- Reflects heat back from the door of a vacuum furnace that runs at 1,150 °C. Two of these hang one behind the other, nearest the heat.
- Datum: the door's axis; y counts inward from the door seal. The discs hang at y 135 and 127.
- Held by six ceramic spools, evenly spaced on a circle of 1,050. Their necks are 12 in diameter and 0.8 long, between lips of 22.
- The hot zone's mouth is 1,106 outside and ends at y 150. A lip of bore 1,158 surrounds the discs.
- A sight port of bore 32 looks through on the axis.
- Hot, the disc grows 0.7 % and the plate that carries the spools up to 1.2 %. The disc heats first.
- The charge may pick up no carbon, and the vacuum is 0.01 Pa.
- Yearly need: 40.

The disc faces the heat directly, and graphite is ruled out, so it is molybdenum. A shield works by its surfaces, so 0.5 mm sheet is enough. It also fits the 0.8 mm necks with room to move.

At 1,130 mm diameter the disc overlaps the mouth of the hot zone by 12 mm all round, so radiation that slips out between them can strike only the lip. It keeps 14 mm from the lip when cold and at least 10 mm when hot.

The six mounting holes are notches, open at the rim. A 12 mm hole could not pass over a spool's 22 mm lip, but a notch lets the neck slide in from the side. Each is 12.2 mm wide, so the six together keep the disc centred while it grows. Their floors lie 10 mm inside the necks. If the disc is hot and the plate still cold, it moves 525 × 0.007 = 3.7 mm outward there and touches nothing.

A 32 mm hole in the middle matches the sight port. The disc is flat. It is laser-cut from molybdenum sheets 600 mm wide, which are lapped and lock-seamed, never welded. Two sheets are enough, and their one seam, which the model leaves out, must run along a diameter midway between notches: its four layers are 2 mm thick and would not enter the 0.8 mm necks.

The model, in CadQuery:

```python
"""Door hot shield. The origin is on the door's axis, in the face toward the heat (y 135 or 127); z points toward the door, against y."""

import cadquery as cq

SIGHT_BORE = 32
SHIELD_THICK = 0.5
DOOR_SHIELD_R = 565
NOTCH_ROOM = 10
END_PIN_CIRCLE = 1050
SPOOL_NOTCH = 12.2

notch_start = END_PIN_CIRCLE / 2 - SPOOL_NOTCH / 2 - NOTCH_ROOM
notch_end = END_PIN_CIRCLE / 2 + 50

result = (
    cq.Workplane("XY")
    .circle(DOOR_SHIELD_R)
    .circle(SIGHT_BORE / 2)
    .extrude(SHIELD_THICK)
    .polarArray((notch_start + notch_end) / 2, 0, 360, 6)
    .rect(notch_end - notch_start, SPOOL_NOTCH)
    .cutBlind(SHIELD_THICK)
)
```
